A small text display sits behind a cut-out in the front panel of a lab instrument. Please design the frame that covers the raw edge of the cut-out and carries the cover glass.

Measure from the middle of the cut-out, on the panel's outer face. The cut-out is 56 × 20 mm in 1.5 mm sheet. The cover glass, 55.4 × 19.4 × 1 mm, is bonded to the back of your part all round. The display's own glass lies 5.6 mm behind the panel's face, and nothing may touch it. Users need a clear view of at least 50 × 15 mm.

The only load is a wiping hand. Splashes of solvent and water occur. We need 120 a year.

For 120 small frames a year a mould is not worth its price, so this is printed in PA12 powder, face up.

A flange of 58 × 22 × 1.2 mm lies on the panel and covers the edge of the cut-out by 1 mm on each side. Its outer upper edges have a 0.3 mm chamfer. Behind it a collar of 55.4 × 19.4 mm goes through the cut-out with 0.3 mm of play all round, which allows for the roughness and spread of printed parts. So loose a collar neither holds nor seals: the frame is bonded to the panel, with an unbroken bead of adhesive under the flange and round the collar that also keeps splashes out.

The collar is 4 mm deep. With the 1 mm glass on its end, the stack reaches 5 mm behind the panel's face and stays 0.6 mm clear of the display. The window is 52 × 16 mm. That leaves a 1.7 mm wall all round, wide enough for an unbroken bead of adhesive under the glass.

The part in build123d (millimetres):

```python
"""Display bezel."""

from build123d import *

DOWN = (Align.CENTER, Align.CENTER, Align.MAX)
BEZEL, BEZEL_T, WINDOW = (58, 22), 1.2, (52, 16)
DISPLAY_CUT, BEZEL_COLLAR, BEZEL_PLAY = (56, 20), 4, 0.6

with BuildPart() as bezel:
    with BuildSketch():
        RectangleRounded(*BEZEL, 0.8)
    extrude(amount=BEZEL_T)
    chamfer(bezel.faces().sort_by(Axis.Z)[-1].edges(), 0.3)
    Box(DISPLAY_CUT[0] - BEZEL_PLAY, DISPLAY_CUT[1] - BEZEL_PLAY, BEZEL_COLLAR, align=DOWN)
    Box(*WINDOW, 4 * BEZEL_COLLAR, mode=Mode.SUBTRACT)

result = bezel.part
```
